- Four of these carry two pressure hulls in an underwater vehicle, one at the bow and one at the stern of each. One piece should serve all four places.
- Datum: x outboard from the vehicle's middle, z up from the floor.
- Hull: tube 60 in diameter, axis at x = 81, z = 58, laid in from above. At the bow, a shoulder on the tube stands 8 mm from the saddle's middle.
- Deck: top at z = 17, with holes for M4 screws from below at x = 66 and 113.
- Side plate: inner face at x = 140, 10 thick, with holes for M6 x 25 bolts at z = 31 and, at the stern only, z = 52.
- A bridge over both hulls has its underside at z = 79 and is pulled down by an M5 screw at x = 129.
- At the stern, the side plate stands beside the saddle only as a lug, which ends at z = 64 and is open above. Over that height two 5 mm cables pass the saddle, inboard of x = 140, and must go in from outside.
- Load: 50 N along the hull, at z = 136.
- Sea water. 160 a year.

A block under the hull with a post on its outboard side does the job, routed from 15 mm PP sheet. The bed is open above, so the hull drops in. Inboard, a low lip rises 6 mm above the tube's lowest point and keeps it from rolling out.

The post ends at z = 78, 1 mm short of the bridge. The M5 screw can therefore squeeze the hull before the two plastics meet.

Thrust 119 mm above the deck would tip a piece only 15 mm thick. The two M6 bolts, 21 apart, hold it to the side plate with about 50 x 94.5/21 = 225 N each from that moment. Their threads are 16.5 deep for 15 mm of bolt.

The post's outer corner is cut back by 5.5 mm above z = 64. That open step takes the two cables, one above the other, without threading their plugs through a hole.

The section is the same through its thickness, so half a turn makes a port saddle into a starboard one. All four have every hole.

CAD program (OpenSCAD, mm):

```openscad
// Hull saddle.

$fn = 96;

PITCH = [[2, 0.4], [2.5, 0.45], [3, 0.5], [4, 0.7], [5, 0.8], [6, 1]];

PLATE = 10;
HALF_WIDTH = 150;
INSIDE = HALF_WIDTH - PLATE;
LUG_TOP = 64;
BOTTOM_Z = 7;
DECK_Z = BOTTOM_Z + PLATE;
HULL_X = 81;
HULL_Z = 58;
HULL_D = 60;
SADDLE_THICK = 15;
SADDLE_IN = 60;
SADDLE_TOP = 78;
SADDLE_SCREWS_X = [66, 113];
SADDLE_BOLTS_Z = [31, 52];  // the upper bolt is used at the stern only
LEAD_NOTCH_X = 134.5;  // two thrusters' leads are laid in from the outside, above the lug
LEAD_NOTCH_R = 3;
BRIDGE_SCREW_X = 129;

post = HULL_X + HULL_D / 2;
lip = HULL_Z - HULL_D / 2 + 6;
eps = 0.01;

// Tapped hole from the origin along +z. It ends in the drill's point.
module tapped(size, thread) {
    pitch = lookup(size, PITCH);
    d = size - pitch;
    depth = round((thread + 2.5 * pitch) * 10) / 10;
    rotate_extrude()
        polygon([
            [0, -eps], [size / 2, -eps], [size / 2, thread],
            [d / 2, thread], [d / 2, depth], [0, depth + 0.3 * d]
        ]);
}

module outline() {
    difference() {
        polygon([
            [SADDLE_IN, DECK_Z],
            [INSIDE, DECK_Z],
            [INSIDE, LUG_TOP],
            for (a = [270:-3.75:180])
                [LEAD_NOTCH_X + LEAD_NOTCH_R * (1 + cos(a)), LUG_TOP + LEAD_NOTCH_R * (1 + sin(a))],
            [LEAD_NOTCH_X, SADDLE_TOP],
            [post, SADDLE_TOP],
            [post, HULL_Z],
            [HULL_X, HULL_Z],
            [HULL_X, lip],
            [SADDLE_IN, lip]
        ]);
        translate([HULL_X, HULL_Z])
            circle(d = HULL_D, $fn = 240);
    }
}

difference() {
    rotate([90, 0, 0])
        linear_extrude(SADDLE_THICK, center = true)
            outline();

    for (x = SADDLE_SCREWS_X)
        translate([x, 0, DECK_Z])
            tapped(4, 11);
    for (z = SADDLE_BOLTS_Z)
        translate([INSIDE, 0, z])
            rotate([0, -90, 0])
                tapped(6, 16.5);
    translate([BRIDGE_SCREW_X, 0, SADDLE_TOP])
        rotate([180, 0, 0])
            tapped(5, 17);
}
```
